Each side of a robot's wrist has a belt chamber closed by an oval cover, and the joint must keep out oil mist, dust and splashes. The chamber's rim is a flat aluminium face between two ovals with the same end centres, 214 mm apart: the opening has a radius of 78 mm and the outside 93 mm. Fourteen M5 screws stand on an oval of 85.5 mm radius between them, at most 72 mm apart. The cover comes off for belt work and should seal again afterwards. Two covers per robot make 600 gaskets a year.

Nitrile rubber stands oil and grease, and a flat sheet is enough between two machined faces. A steel-rule die cuts the outline, the window and all fourteen holes in one stroke, and such a die is cheap enough for 600 a year.

The sheet is 1 mm thick and is squeezed to 0.8 mm. That takes up small unevenness of the two faces.

Before it is squeezed, the window matches the chamber's opening to 0.4 mm. The outside lies 1 mm inside the rim's edge, and 0.6 mm at 45 degrees round the ends. That leaves a band 14 mm wide. Rubber keeps its volume, so at 0.8 mm thick the band is 17.5 mm wide and has spread about 1.75 mm at each edge. It then stands 0.8 to 1.2 mm out of the joint and up to 1.75 mm into the chamber. This does no harm, as the belt runs some 50 mm from the opening's edge. The Ø5.5 holes lie near its middle, with at least 3.7 mm of rubber outside them and 4.3 mm inside, so the seal runs unbroken past every screw.

The part in build123d (millimetres):

```python
"""Wrist gasket."""

import math
from collections import namedtuple
from build123d import *

STOCK = 3  # machining allowance
LEAD_IN = 0.8
GASKET_T = 1
Metric = namedtuple("Metric", "pitch clear head sink")
METRIC = {3: Metric(0.5, 3.4, 5.5, 6.5), 4: Metric(0.7, 4.5, 7, 8), 5: Metric(0.8, 5.5, 8.5, 10), 6: Metric(1, 6.6, 10, 11), 8: Metric(1.25, 9, 13, 15),
          10: Metric(1.5, 11, 16, 17), 12: Metric(1.75, 13.5, 18, 20), 14: Metric(2, 15.5, 21, 24), 16: Metric(2, 17.5, 24, 26), 20: Metric(2.5, 22, 30, 36)}


def polar(r, angle, centre=(0, 0)):
    return centre[0] + r * math.cos(math.radians(angle)), centre[1] + r * math.sin(math.radians(angle))


def corners(u, v, centre=(0, 0)):
    return [(centre[0] + a * u, centre[1] + b * v) for a, b in ((1, 1), (-1, 1), (-1, -1), (1, -1))]


CROSS = -214  # place along x of the ovals' second end centre; the first is the origin
CHEEK_R = 93
CHEEK_ROOM = 78
COVER_SCREWS = [polar(85.5, a) for a in (-90, -45, 0, 45, 90)] + [polar(85.5, a, (CROSS, 0)) for a in (90, 135, 180, 225, 270)] + [(CROSS * k / 3, s * 85.5) for k in (1, 2) for s in (1, -1)]
WAYS = {"+X": (1, 0, 0), "-X": (-1, 0, 0), "+Y": (0, 1, 0), "-Y": (0, -1, 0), "+Z": (0, 0, 1), "-Z": (0, 0, -1)}


def point(way, level, at=(0, 0)):
    """A point on a face that looks along way; at holds the other two of x, y, z."""
    xyz = list(at)
    xyz.insert("XYZ".index(way[1]), level)
    return Vector(*xyz)


def plane(way, level=0, at=(0, 0)):
    return Plane(point(way, level, at), x_dir=(0, 1, 0) if way[1] == "X" else (1, 0, 0), z_dir=WAYS[way])


def spot(way, level=0, at=(0, 0)):
    return plane(way, level, at).location


def across(axis, level):
    """A sketch plane square to an axis, whose two directions are the other two of x, y, z."""
    return plane({"X": "+X", "Y": "-Y", "Z": "+Z"}[axis], level)


def polygon(points):
    """An outline through points; a third number rounds that corner."""
    with BuildSketch() as shape:
        Polygon(*[p[:2] for p in points], align=None)
        for p in points:
            if len(p) > 2 and p[2]:
                fillet(shape.vertices().sort_by_distance((*p[:2], 0))[0], p[2])
    face = shape.face()
    return face if face.normal_at().Z > 0 else -face


def oblong(u0, u1, v0, v1, r):
    return polygon([(u0, v0, r), (u1, v0, r), (u1, v1, r), (u0, v1, r)])


def rounded_box(u, v, r, centre=(0, 0)):
    return [(*p, r) for p in corners(u / 2, v / 2, centre)]


def disc(r, at=(0, 0)):
    return Face(Wire.make_circle(r, plane("+Z", 0, at)))


def spin(section, axis="Z", at=(0, 0), mode=Mode.ADD):
    """Revolves a section (radius, place along the axis)."""
    on = plane("+" + axis, 0, at)
    revolve(Plane(on.origin, x_dir=on.x_dir, z_dir=-on.y_dir) * polygon(section), Axis(on.origin, on.z_dir), mode=mode)


def prism(outline, axis, start, end, mode=Mode.ADD):
    extrude(across(axis, start) * outline, amount=end - start, dir=WAYS["+" + axis], mode=mode)


Facing = namedtuple("Facing", "way level at size inner over", defaults=(0, STOCK + 1))  # size: a diameter, or (length, width)
Seat = namedtuple("Seat", "way level at d depth cored fit", defaults=(0, True))  # fit: with a lead-in (or that share of one), and bored to H7 up to 100
Tapped = namedtuple("Tapped", "way level points m depth through pitch", defaults=(False, None))  # coarse, unless a pitch is given
Drilled = namedtuple("Drilled", "way level points d depth")
Pointed = namedtuple("Pointed", "way level points d depth")  # blind, and ends in the point of a 118 degree drill
Reamed = namedtuple("Reamed", "way level points d depth")
Notch = namedtuple("Notch", "way level start end width depth")  # one pass of an end mill
DowelSlot = namedtuple("DowelSlot", Notch._fields)  # milled to its width, which is set by gauge
Shoulder = namedtuple("Shoulder", "way level at inner outer over")  # a flat ring, cut round something that stands; over: the stock on it
POINT = math.tan(math.radians(20))  # of a 140 degree drill


def tap_drill(m, pitch=None):
    return round(m - (pitch or METRIC[m].pitch) + 0.001, 1)


def drilled_depth(hole):
    return hole.depth + (2 if isinstance(hole, Reamed) else 2.5 * METRIC[hole.m].pitch)


def cutter_of(f):
    """The room that a feature takes out, about the z axis."""
    if isinstance(f, Facing):
        section = [(0, 0), (f.size / 2, 0), (f.size / 2, f.over), (0, f.over)]
    elif isinstance(f, Shoulder):
        section = [(f.inner / 2, 0), (f.outer / 2, 0), (f.outer / 2, f.over), (f.inner / 2, f.over)]
    elif isinstance(f, Seat):
        r, c = f.d / 2, LEAD_IN * f.fit
        section = [(0, -f.depth), (r, -f.depth), *([(r, -c)] if c else []), (r + c, 0), (0, 0)]
    elif isinstance(f, Tapped) and not f.through or isinstance(f, Reamed):
        r, core = (f.d / 2, f.d / 2 - 0.1) if isinstance(f, Reamed) else (f.m / 2, tap_drill(f.m) / 2)
        section = [(0, -drilled_depth(f) - core * POINT), (core, -drilled_depth(f)), (core, -f.depth), (r, -f.depth), (r, 0), (0, 0)]
    else:
        r = f.m / 2 if isinstance(f, Tapped) else f.d / 2
        section = [(0, -f.depth - 0.6 * r * isinstance(f, Pointed)), (r, -f.depth), (r, 0), (0, 0)]
    with BuildPart() as cutter:
        spin(section)
    return cutter.part


def machine(features):
    for f in features:
        if isinstance(f, Facing) and isinstance(f.size, tuple):
            extrude(plane(f.way, f.level, f.at) * oblong(-f.size[0] / 2, f.size[0] / 2, -f.size[1] / 2, f.size[1] / 2, 0), amount=f.over, mode=Mode.SUBTRACT)
            continue
        if isinstance(f, (Notch, DowelSlot)):
            a, b = point(f.way, f.level, f.start), point(f.way, f.level, f.end)
            extrude(Plane((a + b) / 2, x_dir=b - a, z_dir=WAYS[f.way]) * slot((b - a).length + f.width, f.width), amount=-f.depth, mode=Mode.SUBTRACT)
            continue
        cutter = cutter_of(f)
        with Locations(*[spot(f.way, f.level, p) for p in ([f.at] if isinstance(f, (Facing, Shoulder, Seat)) else f.points)]):
            add(cutter, mode=Mode.SUBTRACT)


def slot(length, width, at=(0, 0)):
    with BuildSketch() as shape:
        with Locations(at):
            SlotOverall(length, width)
    return shape.face()


Gasket = namedtuple("Gasket", "outline window holes d")
WRIST_GASKET = Gasket(*[rounded_box(2 * r - CROSS, 2 * r, r - 1, (CROSS / 2, 0)) for r in (CHEEK_R - 1, CHEEK_ROOM)], COVER_SCREWS, 5.5)
sizes = WRIST_GASKET

with BuildPart() as part:
    for shape, mode in ((sizes.outline, Mode.ADD), (sizes.window, Mode.SUBTRACT)):
        prism(polygon(shape) if isinstance(shape, list) else disc(shape / 2), "Z", 0, GASKET_T, mode)
    machine([Drilled("+Z", GASKET_T, sizes.holes, sizes.d, GASKET_T)])

result = part.part
```
